Children answer a story player by pressing lit pictures on its face. This part is what the finger touches, over one small display; 100,000 are needed a year. Sizes in mm, x/y from the key's middle, depth from the outer plane of the face.

- The face's surface round the key is 3 deep. The opening is 26.0 square, corners R7.2, and its guide collar ends 5.4 deep, 28.4 square outside.
- The key stands proud of that surface but below the outer plane, moves in by 1, and can't come out forwards.
- Behind is a carrier that moves with it: rim 6.4 deep, 28.7×31.7, its middle at 0/1.5, with four lugs 3×1.1, 0.8 high, at ±11.5/16.8 and ±11.5/−13.8.
- The display's glass is 6.7 deep and must not be touched. Its lit area is 23.4 square; its border should stay hidden, and the picture should show only when lit.
- A child may lean on it with 70 N.

A see-through part that takes 70 N from a child suggests polycarbonate, injection moulded and tinted smoke-dark, so that the display shows only when lit.

The cap is 25.6 mm square with R7 corners, which leaves 0.22 mm a side in the opening. Its top lies 2 mm deep: 1 mm proud of the surface for the finger, yet sheltered by the face's outer plane. The upper edge is rounded by 0.9 mm.

The top is 1.5 mm thick and the sides 1.2. Inside, 3.2 mm of air separates the top from the glass. The window is 23.0 mm wide at its narrowest, so it shows nearly all of the lit width.

At the back a 1 mm flange follows the carrier's outline. Except at its notches it overlaps the opening by at least 1.2 mm. It stops against the collar, hides the display's border and ends 0.3 mm short of the glass. Four notches, 0.1 mm clear, fit the carrier's lugs and place the cap for bonding.

CAD program (CadQuery, mm):

```python
"""Eye cap."""

import cadquery as cq

EYE = (25.6, 25.6, 7)
KEY_TOP = 2
CAP_WALL = 1.2
CAP_TOP = 1.5
COLLAR_DEPTH = 5.4
FLANGE = 1
EYE_DISPLAY = (26.2, 29.2)
EYE_SHIFT = (0, 1.5)
DISPLAY_PLAY = 0.15
CARRIER_WALL = 1.1
LUG_X = 11.5
LUG_LENGTH = 3


def rounded(size, grow=0.0):
    """A rounded rectangle (width, height, radius), grown on every side."""
    return (
        cq.Sketch()
        .rect(size[0] + 2 * grow, size[1] + 2 * grow)
        .vertices()
        .fillet(size[2] + grow)
        .reset()
    )


def stack(*layers):
    """A solid through (height, outline) layers, straight from each to the next."""
    outlines = [outline.moved(cq.Location(cq.Vector(0, 0, z))) for z, outline in layers]
    return cq.Workplane("XY").placeSketch(*outlines).loft(ruled=True)


def cap_room(size):
    return stack(
        (-COLLAR_DEPTH - FLANGE, rounded(size, -CAP_WALL)),
        (-KEY_TOP - CAP_TOP, rounded(size, -CAP_WALL - 0.08)),
    )


def tray(display):
    """The outline that a cap's flange and its carrier share, round the display."""
    wall = DISPLAY_PLAY + CARRIER_WALL
    return rounded((display[0] + 2 * wall, display[1] + 2 * wall, wall + 0.2))


def lugs(plane, display, grow=0.0):
    """Four lugs on the carrier's rim, which locate the cap by notches in its flange."""
    return (
        plane.rarray(2 * LUG_X, display[1] + 2 * DISPLAY_PLAY + CARRIER_WALL, 2, 2)
        .rect(LUG_LENGTH + 2 * grow, CARRIER_WALL + 2 * grow)
        .extrude(FLANGE)
    )


size = EYE
display = EYE_DISPLAY
shift = EYE_SHIFT

cap = (
    stack((-COLLAR_DEPTH, rounded(size)), (-KEY_TOP, rounded(size, -0.06)))
    .faces(">Z")
    .edges()
    .fillet(0.9)
)

# The flange keeps the key in and covers the display's border
flange_origin = (shift[0], shift[1], -COLLAR_DEPTH - FLANGE)
flange = (
    cq.Workplane("XY", origin=flange_origin)
    .placeSketch(tray(display))
    .extrude(FLANGE)
    .cut(lugs(cq.Workplane("XY", origin=flange_origin), display, 0.1))
)

result = cap.union(flange).cut(cap_room(size))
```
